Design the right-hand side of a robot's wafer-cone body. The cone's radius is 255 mm at 305 mm above the floor and 328 mm at 1,085 mm. With x forward from the cone's axis, this side runs from x = -190 to 190 mm and meets a front and a rear panel there; the rear one is only 62 mm high. Visitors reach two trays and a bucket from behind, so the side must be open behind x = 12 mm from 502 to 850 mm high. The diamonds continue from the neighbours: 48 round, 18 high, ribs 4 mm. A smooth sign, 1 mm thick, will be bonded on from 43 to 77 degrees from the front, 492 to 940 mm high, and laps over on to the front panel. An aluminium strip behind, at 75 degrees, has M3 threads at heights of 522, 652, 782 and 912 mm. Indoors, 15 to 30 °C; 40 a year.

I vacuum-form 3 mm ABS, since one open tool is affordable for 40 panels a year. At the panel's edges the cone is tilted up to 48 degrees from square to the pull. The diamonds' walls slope by 20 degrees, so nothing exceeds 68 degrees and the sheet releases.

The opening is routed afterwards. It leaves a 62 mm sill to match the rear panel, turns up through a 135 mm radius, and runs straight at x = 12 mm. Above 850 mm two arcs carry the edge backward, so the panel is wider again where it meets the ceiling.

Under the middle of the sign the diamonds are left out, which gives it a plain surface to bond to. The four screws to the strip sit in diamonds under its rear edge, and the sign hides them. ABS grows more than aluminium: about 0.4 mm over the 390 mm between the outer screws for 15 °C. The 4 mm holes leave M3 screws 0.5 mm to each side for that.

The model, in CadQuery:

```python
"""Right cone panel."""

import math
import cadquery as cq

BASE_TOP = 305
CONE_TOP, CONE_R0, CONE_R1, CONE_T = 1085, 255, 328, 3
LEAN = math.degrees(math.atan2(CONE_R1 - CONE_R0, CONE_TOP - BASE_TOP))
WAFFLE_ROUND, WAFFLE_HIGH, RIB_W, POCKET_DEEP, POCKET_SLOPE = 48, 18, 4, 3, 20  # the diamonds are as deep and steep as the sheet can be drawn
PANEL_SEAM, PANEL_GAP = 190, 0.1  # the seamless shell is four formed panels that meet on the planes x = +-PANEL_SEAM
OPENING_X, OPENING_Z, OPENING_R = 12, 367, 135
FLARE_Z, FLARE_R1, FLARE_TURN, FLARE_R2 = 850, 500, 15, 175  # the two arcs in which the opening runs out under the ceiling
SIGN_A = 60
SIGN_SPAN = 33.5
SIGN_Z0 = 492
SIGN_Z1 = 940
BATTEN_A = 75
BATTEN_ROWS = (10, 16, 22, 28)
PANEL_HOLE = 4


def sin(a):
    return math.sin(math.radians(a))


def cos(a):
    return math.cos(math.radians(a))


def tan(a):
    return math.tan(math.radians(a))


def polar(r, a, z=0):
    return (r * cos(a), r * sin(a), z)


def cone_r(z):
    return CONE_R0 + (z - BASE_TOP) * tan(LEAN)


def on_cone(a, z):
    """A place on the cone; z points outward."""
    return cq.Location(cq.Plane(origin=polar(cone_r(z), a, z), xDir=polar(1, a + 90), normal=polar(cos(LEAN), a, -sin(LEAN))))


def cone_skin(under0, under1, a0, a1, z0, z1):
    """The plain cone between two depths under the ribs' tops."""
    outline = [(cone_r(z) - under / cos(LEAN), z) for under, z in ((under1, z0), (under0, z0), (under0, z1), (under1, z1))]
    return (
        cq.Workplane("XZ")
        .polyline(outline)
        .close()
        .revolve(a1 - a0, (0, 0, 0), (0, 1, 0))
        .rotate((0, 0, 0), (0, 0, 1), a0)
    )


ROW_STEP, COLUMN_STEP = (CONE_TOP - BASE_TOP) / WAFFLE_HIGH / 2, 180 / WAFFLE_ROUND


def pocket(z, under):
    """One diamond of the row at z; under = 0 is the outside, CONE_T its back."""
    across, up = math.radians(COLUMN_STEP) * cone_r(z), ROW_STEP / cos(LEAN)
    to_rib = across * up / math.hypot(across, up)
    mouth = to_rib - RIB_W / 2 + under * tan(POCKET_SLOPE / 2)
    over = 0.3
    size = (mouth + over / tan(POCKET_SLOPE)) / to_rib
    return (
        cq.Workplane("XY")
        .workplane(offset=under - over)
        .polyline([(across * size, 0), (0, up * size), (-across * size, 0), (0, -up * size)])
        .close()
        .extrude(over + POCKET_DEEP, taper=90 - POCKET_SLOPE)
        .mirror("XY")
        .val()
    )


def opening(less=0):
    """The opening seen from the side, cut through one half of the cone."""
    knee = (OPENING_X - FLARE_R1 * (1 - cos(FLARE_TURN)), FLARE_Z + FLARE_R1 * sin(FLARE_TURN))
    centre, past = (knee[0] - FLARE_R2 * cos(FLARE_TURN), knee[1] - FLARE_R2 * sin(FLARE_TURN)), 70
    end = (centre[0] + FLARE_R2 * cos(past), centre[1] + FLARE_R2 * sin(past))
    outline = (
        cq.Workplane("XZ")
        .moveTo(-2 * CONE_R1, OPENING_Z)
        .lineTo(OPENING_X - OPENING_R, OPENING_Z)
        .radiusArc((OPENING_X, OPENING_Z + OPENING_R), -OPENING_R)
        .lineTo(OPENING_X, FLARE_Z)
        .radiusArc(knee, -FLARE_R1)
        .radiusArc(end, -FLARE_R2)
        .lineTo(end[0], CONE_TOP + 99)
        .lineTo(-2 * CONE_R1, CONE_TOP + 99)
        .close()
    )
    if less:
        outline = outline.offset2D(-less)
    return outline.extrude(-2 * CONE_R1).solids().val()


def waffle_places():
    """Degrees and height of the panel's diamonds, less those that the opening or a sign would hide."""
    hidden, places = opening(ROW_STEP), []
    for row in range(2 * WAFFLE_HIGH + 1):
        z = BASE_TOP + row * ROW_STEP
        reach = math.radians(COLUMN_STEP) * cone_r(z)
        for column in range(row % 2, WAFFLE_ROUND, 2):
            a = column * COLUMN_STEP
            on_panel = abs(cone_r(z) * cos(a)) < PANEL_SEAM + reach * sin(a)
            under_sign = abs(a - SIGN_A) < SIGN_SPAN / 2 - 2 * COLUMN_STEP and SIGN_Z0 + 1.5 * ROW_STEP < z < SIGN_Z1 - 1.5 * ROW_STEP
            if on_panel and not (under_sign or hidden.isInside(cq.Vector(*polar(cone_r(z), a, z)))):
                places.append((a, z))
    return places


def diamonds(places, under):
    return [pocket(z, under).moved(on_cone(a, z)) for a, z in places]


def waffle_sheet(places, half, middle, top):
    """The formed sheet before it is trimmed: each diamond is pressed in from outside and stands out behind."""
    sheet = cone_skin(0, CONE_T, middle - half, middle + half, BASE_TOP - 2 * ROW_STEP, top + 2 * ROW_STEP).val()
    return sheet.fuse(*diamonds(places, CONE_T)).cut(*diamonds(places, 0))


def screw_holes(a, rows):
    """Drills through the floors of one column's diamonds."""
    drill = cq.Solid.makeCylinder(PANEL_HOLE / 2, 3 * CONE_T, cq.Vector(0, 0, -POCKET_DEEP - 2 * CONE_T))
    return [drill.moved(on_cone(a, BASE_TOP + row * ROW_STEP)) for row in rows]


def make_cone_left():
    sheet = waffle_sheet(waffle_places(), 60, 90, CONE_TOP)
    bounds = (
        cq.Workplane("XY")
        .box(2 * PANEL_SEAM, 4 * CONE_R1, CONE_TOP - BASE_TOP - 2 * PANEL_GAP)
        .translate((0, 0, (BASE_TOP + CONE_TOP) / 2))
        .val()
    )
    panel = sheet.intersect(bounds).cut(opening(), *screw_holes(BATTEN_A, BATTEN_ROWS))
    return cq.Workplane(obj=panel)


result = make_cone_left().mirror("XZ")
```
